A thin plastic canopy is held at four places by screws that go in level from outside. Design the post that each of these screws finds inside.

The post stands on a 2 mm plate with a 3.4 mm hole on the post's axis, reached from below; the screw there is M3 x 8. Taking the plate's top as zero, the canopy screw, M3 x 10, lies 14 up and points at the post's axis. Its head seats 6.8 from that axis. The canopy comes off for service, so this thread is used often. Allow for a hand that pulls on the canopy with 50 N at the screw. It is dry inside, with vibration. Quantity: 800 a year.

Two threads at right angles in a small upright piece suggest a turned post, 10 in diameter and 18 high, in anodised aluminium with its threads masked.

The pull of 50 N at 14 up tips the post with 0.7 N m. The foot bears out to 4.5 from the axis, so the foot screw must hold about 155 N, which an M3 does easily. Its thread is 7 deep, for the 6 mm of screw that passes the plate.

The canopy thread goes right through the post at 14 up. The screw enters 1.8 beyond its head's seat and fills about 8 mm of thread, which suits repeated use in aluminium. The foot's drilling ends at 8.5 and the cross thread begins at 12.5, so the two do not meet. The 4 mm above the cross thread's centre keep metal all round it.

The model, in build123d:

```python
"""Canopy post."""

from build123d import *

DOWN = (Align.CENTER, Align.CENTER, Align.MAX)
PITCH = {3: 0.5, 4: 0.7, 5: 0.8, 6: 1.0, 8: 1.25}  # metric coarse threads
LEAD_IN = 0.5
POST_D, POST_H, POST_SCREW_Z, POST_THREAD = 10, 18, 14, 7


def stepped(*steps, inside=False):
    """A contour from (diameter, from z, to z) steps in rising z, with a lead-in at both ends."""
    points = [(d, z) for d, *ends in steps for z in ends]
    (d0, z0), (d1, z1), lead = points[0], points[-1], 2 * LEAD_IN * (1 if inside else -1)
    return [(d0 + lead, z0), (d0, z0 + LEAD_IN), *points[1:-1], (d1, z1 - LEAD_IN), (d1 + lead, z1)]


def half_section(outside, inside=()):
    """The sketch that revolves into a turned piece; both contours rise in z."""
    back = list(reversed(inside)) or [(0, outside[-1][1]), (0, outside[0][1])]
    with BuildSketch(Plane.XZ) as section:
        with BuildLine():
            Polyline([(d / 2, z) for d, z in (*outside, *back)], close=True)
        make_face()
    return section.sketch


def facing(at, out):
    """A place whose z points along out: a hole goes in against it, a screw's head lies on it."""
    return Plane(Vector(at), z_dir=Vector(out)).location


def sink(d, depth):
    Cylinder(d / 2, depth, align=DOWN, mode=Mode.SUBTRACT)


def tap(m, depth):
    """A blind thread, drilled three pitches deeper."""
    sink(m, depth)
    sink(m - PITCH[m], depth + 3 * PITCH[m])


POST_OUTSIDE = stepped((POST_D, 0, POST_H))

with BuildPart() as post:
    revolve(half_section(POST_OUTSIDE), Axis.Z)
    with Locations(facing((0, 0, 0), (0, 0, -1))):
        tap(3, POST_THREAD)
    with Locations(facing((POST_D / 2, 0, POST_SCREW_Z), (1, 0, 0))):
        sink(3, POST_D)

result = post.part
```
